Plasma at 1,200 V meets this ring, which carries an ion source's first grid. Depths run from its upper face; angles share one zero.

- Balls on 424 mm press the 460 mm grid down over an edge at 444 mm, sloping 2.6° inside. Its beam holes fill 338 mm.
- Sixteen 8 mm balls on 444 mm, from 0°, centres 1.76 mm deep, press a second grid, 100 N each.
- Four 6 × 13 mm pins on 434 mm, from 33.75°, stand 7.2 mm proud.
- Eight M4 countersunk clamp screws on 406 mm, from 11.25°, enter from below, 400 N each, and must not turn.
- M4 contact screw: radius 230, 206.5°, 4.5 mm deep.
- A quartz cup ends 15 mm down, 356 mm inside; plasma must not escape over its rim.
- An earthed ring, 388 mm inside, starts 12 mm down; keep 4 mm away when cold.
- Sputtering, 400 °C; 40 a year.

Two jobs shape this ring: bending the grid and closing the plasma in. It is 304 stainless, turned on a vertical lathe and then milled, so that its ball and pin seats come from one set-up.

The upper face is flat outside 444 mm and falls at 2.6° inside, down to a 342 mm bore that clears the beam holes by 2 mm.

Below the 8 mm main ring a skirt of 380 mm goes on to 14 mm and leaves a slit of 1 mm over the cup's rim, too narrow for much plasma to pass. When cold, both skirt and ring are 4 mm from the earthed ring.

Balls sit in 8.05 mm pockets and pins in 6.03 mm ones, all 5.76 mm deep. A 10 mm relief, 1.4 mm deep, round each mouth shades the ceramic from sputtered metal.

The clamp holes are threaded as well as countersunk, so fully threaded screws lock in the ring while their nuts are turned.

The part in CadQuery (millimetres):

```python
"""Screen support."""

from math import cos, radians, sin, sqrt
import cadquery as cq


def polar(r, angle):
    return r * cos(radians(angle)), r * sin(radians(angle))


def angles(n, start):
    return [start + 360 * i / n for i in range(n)]


def bolt_circle(d, n, start=0):
    return [polar(d / 2, a) for a in angles(n, start)]


PITCH = {2: 0.4, 3: 0.5, 4: 0.7, 5: 0.8, 6: 1, 8: 1.25}
SINK = 2.24  # head of ISO 10642, in diameters
SCREEN_ANGLE = 180 + 26.5
GRID_D = 460
GRID_T = 0.8
GRID_GAP = 0.9
INNER_PCD, OUTER_PCD, DISH = 424, 444, 0.45
CONE = DISH / (OUTER_PCD - INNER_PCD)  # for each mm of diameter
BALL_D, BALL_POCKET, BALL_PASS, BALL_SLOT, SHADOW = 8, 8.05, 10, (7, 4), 1.4
ACCEL_BALLS = bolt_circle(OUTER_PCD, 16)
GRID_POCKET = (BALL_D + sqrt(BALL_D**2 - BALL_SLOT[1] ** 2)) / 2 - GRID_T - GRID_GAP
KEY_POCKET = 6.03
KEYS = bolt_circle(434, 4, 33.75)
CLAMPS = bolt_circle(406, 8, 11.25)
SUPPORT_T = 8
SCREEN_BORE = 342
STRAP_TAP = 11
SKIRT_D, SKIRT_H = 380, 6  # leaves a narrow slit over the cup's rim, which keeps the plasma in
CONTACT_H = 4.5  # from a support's grid face
SCREEN_CONTACT = cq.Plane(
    origin=(*polar(GRID_D / 2, SCREEN_ANGLE), -CONTACT_H),
    xDir=(0, 0, -1),
    normal=(*polar(1, SCREEN_ANGLE), 0),
)
UNDERSIDE = cq.Plane(origin=(0, 0, -SUPPORT_T), xDir=(1, 0, 0), normal=(0, 0, -1))


def stepped(z, *steps):
    """The outline of a turned piece from z on: each step is a diameter and the height at which it ends."""
    starts = [z, *(end for _, end in steps)]
    return [(d / 2, level) for (d, end), start in zip(steps, starts) for level in (start, end)]


SCREEN_OUTSIDE = stepped(-SUPPORT_T - SKIRT_H, (SKIRT_D, -SUPPORT_T), (GRID_D, 0))
SCREEN_INSIDE = [*stepped(-SUPPORT_T - SKIRT_H, (SCREEN_BORE, CONE * (SCREEN_BORE - OUTER_PCD))), (OUTER_PCD / 2, 0)]

part = (
    cq.Workplane("XZ")
    .polyline([*SCREEN_OUTSIDE, *reversed(SCREEN_INSIDE)])
    .close()
    .revolve(360, (0, 0), (0, 1))
)

# pockets for the balls and keys
part = (
    part.copyWorkplane(cq.Workplane("XY"))
    .pushPoints(ACCEL_BALLS)
    .hole(BALL_POCKET, GRID_POCKET)
    .pushPoints(KEYS)
    .hole(KEY_POCKET, GRID_POCKET)
    .pushPoints(ACCEL_BALLS + KEYS)
    .hole(BALL_PASS, SHADOW)
)

# clamp screws, countersunk from below, where y is reversed
part = (
    part.copyWorkplane(cq.Workplane(UNDERSIDE))
    .pushPoints([(x, -y) for x, y in CLAMPS])
    .cskHole(4, SINK * 4, 90)
)

# tapped hole for the contact
result = (
    part.copyWorkplane(cq.Workplane(SCREEN_CONTACT))
    .pushPoints([(0, 0)])
    .hole(4, STRAP_TAP)
    .pushPoints([(0, 0)])
    .hole(4 - PITCH[4], STRAP_TAP + 3 * PITCH[4])
)
```
